Thirty rovers a year need a cover over the electronics and gears in the rear of the body, for dry, dusty use and handling by pupils. From the rocker axis at mid-width (x rearward, z up), it runs from the front covers, which end at x = -94.7, past the tail at 45, stands on four frame tabs at (-62, ±60, 9) and (23, ±56, -15), each with a 9.6 mm round recess 2 mm deep and an M3 screw from below, and closes down to side rails, whose flat top spans y = ±68 to ±76.4 and runs 13 mm (measured square) above a line through (-131.5, -27), (-88, 16.5), (-15, 16.5), (28.5, -27) and (45, -27) with bends of 30 mm radius, and round 43 mm housings on the axis. Its top carries a 12 mm push button at (-74, 49) and a charge indicator, 31.4 x 20 mm, at (-22, 44), and must leave the arm free ahead of x = -52 between y = -35 and 26.

The only loads are a thumb on the button and handling, so a 1.6 mm shell in PLA is enough. It is printed roof down, which gives the visible top a smooth face.

Four 9 mm bosses hang from the roof to the tabs and drop into their recesses. These locate the cover while its screws go in. Each boss has a threaded insert, because the cover comes off for service. With the screws coming from below, the roof shows no heads.

The lower edge follows the rails with a 0.2 mm gap, and 43.6 mm arches clear the housings. The front is open, and a slot in the roof back to x = -49 lets the arm through. The button has a 12.2 mm hole and the indicator a window with 0.2 mm of play. The roof's long edges are chamfered by 8.5 mm, and it slopes down toward the tail.

CAD program (CadQuery, mm):

```python
"""Rear cover."""

import math
import cadquery as cq

WALL = 2
SEAM = 0.2
SLIP = 0.3
INSERT_D, INSERT_L = 4, 5
BEAM = 26
ROCKER_HUB_R = 21.5
RAIL_PATH, RAIL_BEND = [(-156, -27), (-131.5, -27), (-88, 16.5), (-15, 16.5), (28.5, -27), (45, -27)], 30
RAIL_IN = 68
BODY_Y = 76
SEAM_X = -94.5
TAIL_X = 47
ROOF_Z = 47
DECK_Z = -14
ROOF_END, TAIL_Z, ROOF_CHAMFER = 15, 19, 8.5
REAR_WALL = 1.6
SLOT_Y = (-37, 28)
SLOT_END = -49
COVER_SCREWS = [(-104, 50, -1), (-62, 60, 5), (23, 56, -19)]  # x, y, underside of the frame's tab
TAB_T = 4
COVER_BOSS_D = 9
BUTTON_AT, INDICATOR_AT, INDICATOR = (-74, 49), (-22, 44), (31.4, 20, 6)


def block(xs, ys, zs):
    size = [abs(b - a) for a, b in (xs, ys, zs)]
    return cq.Workplane("XY").box(*size).translate((sum(xs) / 2, sum(ys) / 2, sum(zs) / 2))


def round_z(at, d, zs):
    return cq.Workplane("XY", origin=(*at, min(zs))).circle(d / 2).extrude(abs(zs[1] - zs[0]))


def across(points, ys):
    """Extrudes an (x, z) polygon from one y to the other."""
    return cq.Workplane("XZ", origin=(0, max(ys), 0)).polyline(points).close().extrude(abs(ys[1] - ys[0]))


def under_rail(rise, ys):
    """All that lies below the rail's centre line, raised square to it."""
    level = RAIL_PATH[0][1] + rise
    shift = rise * math.tan(math.radians(22.5))  # the rail bends by 45 degrees
    bends = [(x + s * shift, z + rise) for (x, z), s in zip(RAIL_PATH[1:-1], (-1, -1, 1, 1))]
    return (
        across([(-230, level), *bends, (100, level), (100, -120), (-230, -120)], ys)
        .edges("|Y").edges(">Z").fillet(RAIL_BEND + rise)
        .edges("|Y").edges(cq.selectors.BoxSelector((-200, -100, level - 1), (60, 100, level + 1)))
        .fillet(RAIL_BEND - rise)
    )


def plan(half, nose, tail, tail_r, zs):
    """An upright block with its tail corners rounded."""
    return block((nose, tail), (-half, half), zs).edges("|Z").edges(">X").fillet(tail_r)


def both_sides(places):
    return [(x, s * y, *rest) for x, y, *rest in places for s in (-1, 1)]


def rear_shell(inset):
    top, half = ROOF_Z - inset, BODY_Y - inset
    profile = [
        (SEAM_X - inset, -30),
        (TAIL_X + 5, -30),
        (TAIL_X + 5, TAIL_Z - 4.5 - inset * 1.34),
        (ROOF_END - inset * 0.38, top),
        (SEAM_X - inset, top),
    ]
    return (
        across(profile, (-half, half))
        .edges()
        .filter(lambda e: abs(e.Center().y) > half - 0.1 and e.Center().z > TAIL_Z and e.Center().x > SEAM_X + 1)
        .chamfer(ROOF_CHAMFER - inset * 0.6)
        .intersect(plan(half, SEAM_X - 20, TAIL_X - inset, 10 - inset, (-30, 60)))
    )


cover = rear_shell(0).cut(rear_shell(REAR_WALL))

# Cuts the cover's lower edge to the frame's top
for s in (-1, 1):
    cover = cover.cut(under_rail(BEAM / 2 + SEAM, (s * (RAIL_IN - SLIP), s * 90)))
cover = cover.cut(block((-200, 60), (-90, 90), (-60, DECK_Z + SEAM)))
cover = cover.cut(cq.Workplane("XZ").circle(ROCKER_HUB_R + SLIP).extrude(90, both=True))

# Bosses hang from the roof to the frame's tab and take an M3 insert
within = rear_shell(REAR_WALL / 2)
for x, y, z in both_sides(COVER_SCREWS[1:]):
    mouth = z + TAB_T
    cover = cover.union(round_z((x, y), COVER_BOSS_D, (mouth, ROOF_Z)).intersect(within))
    cover = cover.cut(round_z((x, y), INSERT_D, (mouth, mouth + INSERT_L + 2)))

slot = plan((SLOT_Y[1] - SLOT_Y[0]) / 2, SEAM_X - 10, SLOT_END, 3, (ROOF_Z - 5, ROOF_Z))
cover = cover.cut(slot.translate((0, sum(SLOT_Y) / 2, 0)))
cover = cover.cut(round_z(BUTTON_AT, 12.2, (ROOF_Z - REAR_WALL, ROOF_Z)))  # 12 mm panel button
cover = cover.cut(
    cq.Workplane("XY", origin=(*INDICATOR_AT, ROOF_Z)).box(INDICATOR[0] + SEAM, INDICATOR[1] + SEAM, 2 * WALL)
)

result = cover
```
